The screws that hold a robot's arm to its drive lie in a round well on top of the arm, and need a flush cover that a technician can lever off with a blade, without marking the paint. From the seat's face, the recess above is 92.4 mm across and 2 mm deep; the well below is 52 mm across, its mouth chamfered by 0.5 mm, with a groove 53.2 mm across from 4.5 to 7 mm down; screw heads fill its middle to radius 21 and come within 0.4 mm of the seat's face; a ring 5 mm wide at the seat's rim is sunk by 1.2 mm. It carries no load beyond its own weight as the arm swings, indoors, and 2,000 are needed a year.

A light cover that snaps in and out is a moulding. ABS does for indoor use.

The disc is 92 mm across and 2 thick, flush with the arm, with 0.2 mm of play round it. Nothing hangs below it except four hooks near the well's wall, clear of the screw heads. Each is 7 mm wide, 6.5 long and about 1 thick, and its nose stands 0.3 mm beyond the well into the groove. The noses slope on both sides, so they ramp in when pushed and out when levered.

Each time, a hook bends inward by 0.3 mm, which strains the outer side of its root by up to 1.5 x 1.1 x 0.3 / 4.8² = 2.1%, close to ABS's yield at 2 to 3%. A sharp outer corner there may crack after some removals, so it has a radius of 0.4 mm, which clears the chamfer at the well's mouth by 0.1 mm. The inner corner has a radius of 0.6 mm.

A notch 6 mm wide and 2 deep in the rim lets a blade down into the sunken ring and so under the disc. Opposite it, the rim has a flat 0.4 mm deep for the gate, whose stub then stays clear of the recess.

As it levers, the blade leans on the recess's upper edge, where the arm's paint begins. Bare steel would chip the paint there, so the blade must be wrapped in tape, to at most 1 mm thick in all.

The part in FreeCAD (millimetres):

```python
"""Shoulder cap."""

import math
import FreeCAD as App
import Part
from FreeCAD import Vector


class Bore:
    """A round seat in the arm, from its mouth to its floor, as heights above the robot's foot. The cap's own z = 0 is the seat's face."""

    def __init__(self, name, x, d, mouth, floor):
        self.name, self.x, self.d, self.mouth, self.floor = name, x, d, mouth, floor


def slope(angle):
    return math.tan(math.radians(angle))


CROWN_TOP = 203
CAP_D, CAP_THICK = 92, 2
GATE_FLAT = 0.4  # on the cap's rim: the gate's vestige stands clear of the seat
CAP_SKIRT_D, CAP_SKIRT, CAP_BEAD, CAP_GROOVE, CAP_HOOK_Y, CAP_HOOK_WIDE = 52, 6.5, 0.3, 2.5, 13, 7  # four snap hooks
PRY_WIDE = 6
PRY_DEEP = 2
CAP_SEAT = Bore("cap recess", 0, CAP_D + 0.4, CROWN_TOP, CROWN_TOP - CAP_THICK)
CAP_BORE = Bore("cap bore", 0, CAP_SKIRT_D, CAP_SEAT.floor, CAP_SEAT.floor - CAP_SKIRT - 0.5)
CAP_CATCH = Bore("groove for the cap's hooks", 0, CAP_SKIRT_D + 1.2, CAP_BORE.floor + CAP_GROOVE, CAP_BORE.floor)


def outline(points):
    return Part.Face(Part.makePolygon(points + points[:1]))


def spin(points):
    """Revolves an outline of (radius, z) about an upright axis."""
    return outline([Vector(0, x, z) for x, z in points]).revolve(Vector(0, 0, 0), Vector(0, 0, 1), 360)


def bar(points, x0, x1):
    """Extrudes an outline of (y, z) from x0 to x1."""
    return outline([Vector(x0, y, z) for y, z in points]).extrude(Vector(x1 - x0, 0, 0))


def level(part, z):
    """The edges that lie at height z."""
    return [e for e in part.Edges if abs(e.BoundBox.ZMin - z) < 1e-3 and abs(e.BoundBox.ZMax - z) < 1e-3]


r, nose, catch = CAP_SKIRT_D / 2 - 0.05, CAP_SKIRT_D / 2 + CAP_BEAD, CAP_CATCH.mouth - CAP_SEAT.floor  # the hooks snap into the arm's groove, and ramp out when pried
strips = []
for y in (-CAP_HOOK_Y, CAP_HOOK_Y):
    root = CAP_HOOK_WIDE / 2
    tip = root - (CAP_SKIRT + 2) * slope(3)
    low = 1 - (CAP_SKIRT + 2)
    strips.append(bar([(y - root, 1), (y + root, 1), (y + tip, low), (y - tip, low)], -CAP_D, CAP_D))

hooks = spin([(r + 1, 1), (r + 1, 0), (r, 0), (r, catch + 0.05), (nose, catch - CAP_BEAD), (nose, catch - 0.6), (r - 0.2, -CAP_SKIRT), (r - 0.95, -CAP_SKIRT), (r - 1.1, 0), (r - 3, 0), (r - 3, 1)])
hooks = hooks.makeFillet(0.6, [sorted(level(hooks, 0), key=lambda e: e.Length)[-3]])  # inner corner of the hooks' roots
hooks = hooks.makeFillet(0.4, [sorted(level(hooks, 0), key=lambda e: e.Length)[-2]])  # outer corner, in tension as the hooks bend inward; it clears the chamfer at the well's mouth
hooks = hooks.common(Part.makeCompound(strips))

cap = spin([(0, CAP_THICK), (CAP_D / 2 - 0.04, CAP_THICK), (CAP_D / 2, 0), (0, 0)])
cap = cap.fuse(hooks).removeSplitter()

# pry notch, widening upwards, with round inner corners
corner = 1
height = CAP_THICK + 2
grow = height * slope(1)
half = PRY_WIDE / 2
end = PRY_DEEP - CAP_D / 2
mouth = outline([
    Vector(-half, -CAP_D / 2 - 3, -1),
    Vector(half, -CAP_D / 2 - 3, -1),
    Vector(half + grow, -CAP_D / 2 - 3, height - 1),
    Vector(-half - grow, -CAP_D / 2 - 3, height - 1),
]).extrude(Vector(0, PRY_DEEP + 3 - corner, 0))
back = bar([(end - corner, -1), (end, -1), (end + grow, height - 1), (end - corner, height - 1)], corner - half, half - corner)
right = Part.makeCone(corner, corner + grow, height, Vector(half - corner, end - corner, -1), Vector(0, 0, 1), 90)
left = right.mirror(Vector(0, 0, 0), Vector(1, 0, 0))
cap = cap.cut(mouth.multiFuse([back, right, left]).removeSplitter())

# gate flat, leaning inwards by 1 degree
flat = CAP_D / 2 - GATE_FLAT
gate = bar([(flat + slope(1), -1), (CAP_D / 2 + 3, -1), (CAP_D / 2 + 3, CAP_THICK + 1), (flat - (CAP_THICK + 1) * slope(1), CAP_THICK + 1)], -CAP_D / 2, CAP_D / 2)
cap = cap.cut(gate).removeSplitter()

result = cap
Part.show(result)
```
